- Lies level in a robot's base and carries battery and electrics. It must spread the heat of three servo drivers and a 150 W resistor.
- Datum: x from the centre line, y back from the front bearer's front edge.
- Bearers: y 0 to 8 and 307 to 358; M5 threads at x -42 and 208, y 4 and 335. The rear one has a 9 mm hole at (25, 328) for the tip of the converter's screw.
- Battery, 14.5 kg: x -260 to -60, y 50 to 360. Its guides have M4 holes at x -264.5 and -55.5, y 78, 185 and 293.
- Devices, 4.1 kg, two M4 holes each (centre; spacing). Along y: drivers (-10, 50 and 110, 90; 146), terminals (180, 90; 126), resistor (238, 90; 146), converter (25, 265; 126). Across: contactors (215, 235), (125, 235), (125, 302; 72), fuses (215, 285; 56), (-100, 25; 86), socket (-200, 25; 76).
- Passes between rack feet 568 apart, and lies between castor plates 544 apart.
- 100 a year.

Heat decides the material: an aluminium plate spreads what the drivers and the resistor give off over its whole area. Strength asks little. The 18.6 kg of battery and devices, spread over the 299 mm between the bearers, bend the plate with about 7 N m, or 4 MPa on average over its narrowest section. The worst place is the 44 mm strip outside the window: half the battery, 71 N, bends it with 2.7 N m, or about 16 MPa across a guide's hole, where 6061-T6 yields at 240 MPa.

I take 5 mm of 6061. It gives the devices' M4 screws 5 mm of thread, so all 30 device and guide holes are tapped in the plate and no nut has to be reached from below. Four clearance holes take the M5 screws into the bearers.

The outline is 538 x 355 mm: just wide enough to back the outer battery guide, and narrow enough to pass the rack's feet and to clear the castor plates by 3 mm on each side. Under the battery a window of 130 x 200 mm saves 0.35 kg and leaves 35 mm of support along each side. The plate is laser-cut flat and left bare.

CAD program (FreeCAD, mm):

```python
"""Electrical plate.

x runs from the centre line. The front bearer's front edge, the brief's y 0, is at y = 510 here, and the bearers' top is at z = 88.
"""

import FreeCAD as App
import Part
from FreeCAD import Vector

REAR_Y = 870
FRAME_T = 8
BEAM_Z = 80
BEAM_TOP = BEAM_Z + FRAME_T
CROSS_Y = (-30, 510)
TUBE = 40
REAR_POST_Y = 840
PANEL_BACK = REAR_POST_Y + TUBE / 2
PLATE_Z, PLATE_HALF, PLATE_FRONT = BEAM_TOP + 5, 269, 505  # aluminium, which spreads the heat of drivers and resistor
BATTERY_X, BATTERY, BATTERY_WINDOW = -160, (310, 200, 140), (-225, -95, 600, 800)
BATTERY_GUIDE = (8, 290, 10)
BATTERY_GUIDE_Y = 713
BATTERY_PLAY = 0.5
CONTACTOR_Y, CHARGE_CONTACTOR_Y, CONTROL_FUSE_Y = 745, 812, 795
DRIVER = (130, 40, 90)
TERMINALS, RESISTOR, CONTACTOR, CONVERTER, FUSE, SOCKET = (110, 40, 35), (130, 40, 22), (56, 50, 60), (110, 70, 35), (70, 30, 30), (60, 50, 60)
CONTROL_FUSE = (40, 24, 30)
EAR = 8
THREAD = {3: (0.5, 3.4), 4: (0.7, 4.5), 5: (0.8, 5.5), 6: (1, 6.6), 8: (1.25, 9), 10: (1.5, 11)}
SIDES = (-1, 1)


def place(x, y, turn=0):
    """A place on the plate, turned about z."""
    return App.Placement(Vector(x, y, PLATE_Z), App.Rotation(Vector(0, 0, 1), turn))


DRIVER_AT = [place(x, 600, 90) for x in (-10, 50, 110)]  # left wheel, lift, right wheel
TERMINALS_AT, RESISTOR_AT, CONVERTER_AT = place(180, 600, 90), place(238, 600, 90), place(25, 775, 90)
CONTACTOR_AT = [place(x, y) for x, y in ((215, CONTACTOR_Y), (125, CONTACTOR_Y), (125, CHARGE_CONTACTOR_Y))]
CONTROL_FUSE_AT = place(215, CONTROL_FUSE_Y)
FUSE_AT, SOCKET_AT = place(-100, 535), place(-200, REAR_Y - BATTERY[0] - SOCKET[1] / 2)
BATTERY_GUIDE_X = [BATTERY_X + s * (BATTERY[1] / 2 + BATTERY_PLAY + BATTERY_GUIDE[0] / 2) for s in SIDES]


def ear_screws(sizes, on):
    return [at.multVec(Vector(s * (sizes[0] / 2 + EAR), 0, 0)) for at in on for s in SIDES]


PLATE_SCREWS = [Vector(x, y, PLATE_Z) for x in (-42, 208) for y in (CROSS_Y[1] + FRAME_T / 2, 845)]
PLATE_DEVICE_SCREWS = [point
    for sizes, on in ((DRIVER, DRIVER_AT), (TERMINALS, [TERMINALS_AT]), (RESISTOR, [RESISTOR_AT]), (CONVERTER, [CONVERTER_AT]),
    (CONTACTOR, CONTACTOR_AT), (FUSE, [FUSE_AT]), (CONTROL_FUSE, [CONTROL_FUSE_AT]), (SOCKET, [SOCKET_AT]))
    for point in ear_screws(sizes, on)]
BATTERY_GUIDE_SCREWS = [Vector(x, BATTERY_GUIDE_Y + y, PLATE_Z) for x in BATTERY_GUIDE_X for y in (-125, -18, 90)]


def oblong(x0, x1, y0, y1, radius):
    """A block as thick as the plate, with its upright edges rounded."""
    block = Part.makeBox(x1 - x0, y1 - y0, PLATE_Z - BEAM_TOP, Vector(x0, y0, BEAM_TOP))
    return block.makeFillet(radius, [e for e in block.Edges if e.BoundBox.ZLength > 1])


def bores(d, points):
    """Drills right through the plate."""
    return [Part.makeCylinder(d / 2, PLATE_Z - BEAM_TOP + 2, Vector(p.x, p.y, BEAM_TOP - 1)) for p in points]


tray = oblong(-PLATE_HALF, PLATE_HALF, PLATE_FRONT, PANEL_BACK, 5)
tray = tray.cut(oblong(*BATTERY_WINDOW, 15))
tray = tray.cut(bores(THREAD[5][1], PLATE_SCREWS) + bores(4, PLATE_DEVICE_SCREWS + BATTERY_GUIDE_SCREWS))

result = tray
Part.show(result)
```
